Design the upright that carries a voltage stabilizer's power stage and turns most of the fan's air upward. Measure from the middle of the heat sink's front face, seen from the front.

- Sink: 220 × 114 mm, behind; M4 threads at ±103, ±30. Modules sit directly on it over ±94 × ±46.5 mm, and a probe reaches 53 up. Together 1.9 kg.
- Core clamp: flush with the sink's face; M4 threads at ±82, 103 up.
- Floor: 122.8 down; M4 studs at ±119, 11 forward.
- Brace from the case's back, spot-welded to the upright: 89 right, 59 to 87 down.
- Driver board, in front: fixings at 0 and ±103, 58 and 112 down. It needs some air too.
- Network board, behind: 20 and 70 right, 76 and 112 down.
- Ring cores: ±115, 54 up, and 115 left, 90 up; screws 13 above and below.
- Lead cleat: ±48, 69 up.
- Leads to tie down: along the top edge at ±30, and along the right edge, 51 down and 72 up.

The clamp's threads scatter by 1.5 mm in height, the floor's studs by 1.5 mm in depth. Inside width: 270 mm, 266 at the floor. 1,200 a year.

One sheet can be both bracket and air baffle. It is 1.2 mm DC01, laser cut, bent once and zinc plated. The 258 mm web leaves 6 mm at each side of the case, so most of the air has to rise.

A 194 × 104 mm window lets the modules sit on the sink itself, with 3 mm to spare at each side. The sink is larger than the window and closes it from behind. A second opening, 80 × 36 mm, lies behind the driver board and lets some air through to it.

The 24 mm foot stands on the floor and takes the 1.9 × 9.81 = 19 N of sink and modules. Two ears reach up to the clamp's threads, and a third carries the upper ring core. The slots in foot and ears are 7.5 × 4.5 mm. Upright in the ears and fore and aft in the foot, they give an M4 screw 1.75 mm each way, more than the stated scatter.

Boards, ring cores and cleat use 4.2 mm holes for pressed-in nuts and standoffs. Four 9 × 3 mm slots take cable ties.

CAD program (FreeCAD, mm):

```python
"""Sink stand. Carries the sink and two boards, and turns most of the fan's air up through the transformer.

The sink's front face lies on y = 0, with its middle at x = 0, z = 126. y points forward, so that x runs to the left as seen from the front.
"""

import math

import FreeCAD as App
import Part
from FreeCAD import Vector

SHEET = 1.2  # case and stand; both are bent at a radius of their thickness
BOTTOM = 2  # underside of the case's floor
FLOOR = BOTTOM + SHEET
FAN_Z = 126
YOKE_PITCH = 158
CORE_Z = 308
STACK = 70
CORE_Y = 68
CORE_FRONT = CORE_Y + STACK / 2
YOKE_Z = (CORE_Z - YOKE_PITCH / 2, CORE_Z + YOKE_PITCH / 2)
CLAMP_T = 4
STAND_Y = CORE_FRONT + CLAMP_T  # the sink's face and the stand's back
STAND_W, STAND_TOP, STAND_FOOT, STAND_EAR_X, STAND_WINDOW = 258, 208, 24, 82, (194, 104, FAN_Z + 3)
STAND_STUD_X = 119
STAND_STUD_Y = 118
STAND_TIE_Z = (75, 198)
STAND_VENT, STAND_VENT_AT, STAND_TOP_TIE_X = (80, 36), (52, 41), 30  # lets the fan's air past the driver board to the front vents
CLEAT_Z = 195
CLEAT_POST_X = 48
STAND_SLOT = 7.5  # in ears and foot, for the scatter of the bends and of the core's stack
SINK_SCREW_X = 103
SINK_SCREW_DZ = 30
FEED_X = 115
RING_Z = 180
RING_HOLES = 26
CHOKE_Z = RING_Z + 36
DRIVER_HOLES = (103, 54)
DRIVER_AT = (0, 41)
NETWORK_HOLES = (50, 36)
NETWORK_AT = (-45, 32)
CLEAR = {3: 3.4, 4: 4.5, 5: 5.5, 6: 6.6}
TIE_SLOT, TIE_INSET = (9, 3), 5.5  # for a cable tie, and its middle from the edge
CLINCH = {3: (4.2, 6.3, 1.5), 4: (5.4, 7.9, 2), 6: (8.7, 11, 4)}  # shank, body, height


def grid(pitch, count=(2, 2), at=(0, 0)):
    return [(at[0] + (i - (count[0] - 1) / 2) * pitch[0], at[1] + (j - (count[1] - 1) / 2) * pitch[1]) for i in range(count[0]) for j in range(count[1])]


STAND_STUDS = [(s * STAND_STUD_X, STAND_STUD_Y) for s in (-1, 1)]
STAND_EARS = [(s * STAND_EAR_X, YOKE_Z[0]) for s in (-1, 1)]
SINK_SCREWS = grid((2 * SINK_SCREW_X, 2 * SINK_SCREW_DZ), at=(0, FAN_Z))
RINGS = [(-FEED_X, RING_Z), (FEED_X, RING_Z), (FEED_X, CHOKE_Z)]
RING_SCREWS = [screw for at in RINGS for screw in grid((0, RING_HOLES), (1, 2), at)]
CLEAT_POSTS = [(s * CLEAT_POST_X, CLEAT_Z) for s in (-1, 1)]
DRIVER_SCREWS = grid(DRIVER_HOLES, (3, 2), DRIVER_AT)
NETWORK_SCREWS = grid(NETWORK_HOLES, at=NETWORK_AT)


def rounded(length, height, corner, at):
    """A sheet-thick rectangle with rounded corners, centred on at."""
    box = Part.makeBox(length, height, SHEET, Vector(at[0] - length / 2, at[1] - height / 2, 0))
    return box.makeFillet(corner, [e for e in box.Edges if e.BoundBox.ZLength > SHEET / 2])


def slot(length, width, at, angle=0):
    """A sheet-thick slot of the given overall length, centred on at."""
    r = width / 2
    a = length / 2 - r
    outline = Part.Wire([
        Part.LineSegment(Vector(-a, -r, 0), Vector(a, -r, 0)).toShape(),
        Part.Arc(Vector(a, -r, 0), Vector(a + r, 0, 0), Vector(a, r, 0)).toShape(),
        Part.LineSegment(Vector(a, r, 0), Vector(-a, r, 0)).toShape(),
        Part.Arc(Vector(-a, r, 0), Vector(-a - r, 0, 0), Vector(-a, -r, 0)).toShape(),
    ])
    solid = Part.Face(outline).extrude(Vector(0, 0, SHEET))
    solid.rotate(Vector(0, 0, 0), Vector(0, 0, 1), angle)
    solid.translate(Vector(at[0], at[1], 0))
    return solid


def bend(length):
    """The right-angle bend between the web and the foot."""
    y, z = 2 * SHEET, FLOOR + 2 * SHEET  # the bend's axis
    inner, outer = SHEET, 2 * SHEET
    c = math.sqrt(0.5)
    x = -length / 2
    profile = Part.Wire([
        Part.Arc(Vector(x, y - outer, z), Vector(x, y - c * outer, z - c * outer), Vector(x, y, z - outer)).toShape(),
        Part.LineSegment(Vector(x, y, z - outer), Vector(x, y, z - inner)).toShape(),
        Part.Arc(Vector(x, y, z - inner), Vector(x, y - c * inner, z - c * inner), Vector(x, y - inner, z)).toShape(),
        Part.LineSegment(Vector(x, y - inner, z), Vector(x, y - outer, z)).toShape(),
    ])
    return Part.Face(profile).extrude(Vector(length, 0, 0))


def leg(length, height, corner=2):
    """The flat of a plain flange, with rounded free corners."""
    box = Part.makeBox(length, height, SHEET, Vector(-length / 2, 0, 0))
    return box.makeFillet(corner, [e for e in box.Edges if e.BoundBox.ZLength > SHEET / 2 and e.CenterOfMass.y > height / 2])


def stand_web():
    """The upright flat of the stand, in x and z."""
    web = leg(STAND_W, STAND_TOP - FLOOR - 2 * SHEET, 4)
    web.translate(Vector(0, FLOOR + 2 * SHEET, 0))
    ears = [rounded(18, 2 * (YOKE_Z[0] + 8 - STAND_TOP), 3, (x, STAND_TOP)) for x, _ in STAND_EARS + RINGS[2:]]
    web = web.fuse(ears).removeSplitter()

    cuts = [
        rounded(*STAND_WINDOW[:2], 2, (0, STAND_WINDOW[2])),
        rounded(*STAND_VENT, 4, STAND_VENT_AT),
    ]
    cuts += [slot(*TIE_SLOT, (s * STAND_TOP_TIE_X, STAND_TOP - TIE_INSET)) for s in (-1, 1)]  # for the ties of the input current's lead
    cuts += [slot(*TIE_SLOT, (TIE_INSET - STAND_W / 2, z), 90) for z in STAND_TIE_Z]  # for the ties of the fan and network leads
    cuts += [slot(STAND_SLOT, CLEAR[4], at, 90) for at in STAND_EARS]
    for places, d in ((SINK_SCREWS, CLEAR[4]), (DRIVER_SCREWS + NETWORK_SCREWS + RING_SCREWS + CLEAT_POSTS, CLINCH[3][0])):
        cuts += [Part.makeCylinder(d / 2, SHEET, Vector(x, z, 0)) for x, z in places]
    web = web.cut(cuts)

    web.rotate(Vector(0, 0, 0), Vector(1, 0, 0), 90)
    web.translate(Vector(0, SHEET, 0))
    return web


def stand_foot():
    foot = leg(STAND_W, STAND_FOOT - 2 * SHEET)
    foot = foot.cut([slot(STAND_SLOT, CLEAR[4], (x, y - STAND_Y - 2 * SHEET), 90) for x, y in STAND_STUDS])
    foot.translate(Vector(0, 2 * SHEET, FLOOR))
    return foot


stand = stand_web().fuse([bend(STAND_W), stand_foot()]).removeSplitter()

result = stand
Part.show(result)
```
